A service robot's battery comes out sideways through its ABS skirt, and this part closes that opening on 100 robots a year. The skirt's face is flat there and leans 5.5 degrees inwards. Measured from the middle of its lower rim, up the face, the opening is 160 mm wide and 93 mm high, open at the bottom, and the skirt offers four M3 fixing points at ±90 mm, 10 and 93 mm up. A bumper just below the rim stands out 10 mm and should stay the first thing that touches a wall. Expect splashes, shoe kicks and removal with a simple tool.

The face is flat, so the lid can be flat too: 3 mm ABS sheet, cut out on a router, with no forming tool to pay for. A laser would melt the edges and give off hydrogen cyanide. ABS also ages and colours like the skirt around it, which is ABS too.

It lies on the outside and overlaps the opening by 20 mm at each side and nearly 10 mm at the top. That makes it 200 × 103 mm. At the top this lap faces the wrong way for water: what runs down the skirt meets the lid's upper edge and can creep in behind it. A bare lid therefore wouldn't keep splashes out, so before it is fitted, its back gets soft self-adhesive closed-cell EPDM foam, 6 mm wide and 3 mm thick, round the top and both sides of the opening. There is room for it: 8.3 mm between the opening and the screw holes at each side, and nearly 10 mm at the top. The top strip runs across the ends of the side strips, so that water is led round the opening and down to the rim. The screws hold the lid only at its corners, and the foam pushes it out a little between them: 3 mm of soft foam follows it there, where 1 mm could lift off. The lower edge ends at the rim, clear of the bumper, and at 3 mm thick, on 3 mm of foam that the screws then squeeze, the lid stands out 6 mm at most, behind the bumper's 10 mm.

The four 3.4 mm holes sit 10 mm in from the edges, out on the overlaps where the skirt backs them. Corners are rounded to 5 mm so that they don't catch clothes.

The model, in CadQuery:

```python
"""Battery hatch. Soft foam tape, 6 x 3, goes on its back (z = 0) round the opening's top and sides."""

import cadquery as cq

CLEAR = {2: 2.4, 2.2: 2.6, 2.5: 2.9, 2.9: 3.4, 3: 3.4, 4: 4.5, 5: 5.5, 6: 6.6, 8: 9}
SKIRT_Z = 72
HATCH_W = 160
HATCH_TOP = 165
HATCH_R = 5
HATCH_LAP = 20
HATCH_T = 3


def hatch_screws():
    return [(k * (HATCH_W + HATCH_LAP) / 2, y) for k in (-1, 1) for y in (HATCH_LAP / 2, HATCH_TOP - SKIRT_Z)]


hatch = (
    cq.Workplane("XY")
    .box(HATCH_W + 2 * HATCH_LAP, HATCH_TOP - SKIRT_Z + HATCH_LAP / 2, HATCH_T, centered=(True, False, False))
    .edges("|Z")
    .fillet(HATCH_R)
)
hatch = hatch.cut(cq.Workplane("XY").pushPoints(hatch_screws()).circle(CLEAR[3] / 2).extrude(HATCH_T))

result = hatch
```
